If a wheel's search for its home position starts the wrong way, something solid has to halt it before the cables tear. The wheel may turn 105° to either side of straight ahead.

Datum: the steering axis. A coupling 33 mm in diameter turns on it. A 6 mm pin sticks out of the coupling to 24 mm from the axis, and points away from the robot when the wheel is straight. Behind the axis, toward the robot, stands a flat aluminium plate with its face at 36.5 mm. It has two 5.5 mm holes level with the pin, 20 mm to either side. A bearing housing begins 7 mm above the pin's centre; below there is room.

The motor can stall against it with 40 N m. Eight a year.

At 105° the pin points 15° back past square, so I give the stop a front edge that slopes 15° on each side of the middle. The pin then lands along its side and not on a corner. Half the pin's thickness is allowed for in the edge's position.

Between the coupling and the pin's tip the contact lies about 21 mm from the axis: 40 N m becomes 1.9 kN. That would dent aluminium, so I use S355, laser-cut from 10 mm plate and zinc plated. The plate's thickness leaves 2 mm under the bearing housing.

The stop is 52 mm wide and fills the space back to the plate. Each horn stands in front of a screw, so the blow goes straight into the plate and hardly pulls on the threads. These are M5, 12 mm deep, tapped from behind. A 17.5 mm radius clears the coupling by 1 mm.

The model, in build123d:

```python
"""Steering stop. A saddle behind the coupling, about the steering axis; the pin's side lands on one horn or the other."""

import math
from build123d import *

Y = Vector(0, 1, 0)
STANDING = (Align.CENTER, Align.CENTER, Align.MIN)
PLATE = 10
BLOCK_H = 36.5
PIN_D = 6
COUPLING_D = 33
LOCK = 105
LOCK_W = 52
LOCK_SCREW = 20
LOCK_TAP = 12


def drill(at, way, d, depth):
    """A hole from a point along a direction."""
    with Locations(Plane(at, z_dir=way)):
        Cylinder(d / 2, depth, align=STANDING, mode=Mode.SUBTRACT)


def outline(points, plane=Plane.XY, radius=0):
    """A sketch through corners (x, y) or (x, y, corner radius)."""
    turning = sum(a[0] * b[1] - b[0] * a[1] for a, b in zip(points, [*points[1:], points[0]]))
    with BuildSketch(plane) as sketch:
        Polygon(*[p[:2] for p in points[::1 if turning > 0 else -1]], align=None)
        for x, y, *own in points:
            if r := own[0] if own else radius:
                fillet(sketch.vertices().sort_by_distance((x, y, 0))[0], r)
    return sketch.sketch


half, slope = LOCK_W / 2, math.radians(LOCK - 90)
middle = PIN_D / 2 / math.cos(slope)
horn = middle + half * math.tan(slope)
with BuildPart() as part:
    extrude(outline([(0, middle), (half, horn, 2), (half, BLOCK_H), (-half, BLOCK_H), (-half, horn, 2)]), amount=PLATE / 2, both=True)
    Cylinder(COUPLING_D / 2 + 1, PLATE, mode=Mode.SUBTRACT)
    for x in (-LOCK_SCREW, LOCK_SCREW):
        drill((x, BLOCK_H, 0), -Y, 5, LOCK_TAP)

result = part.part
```
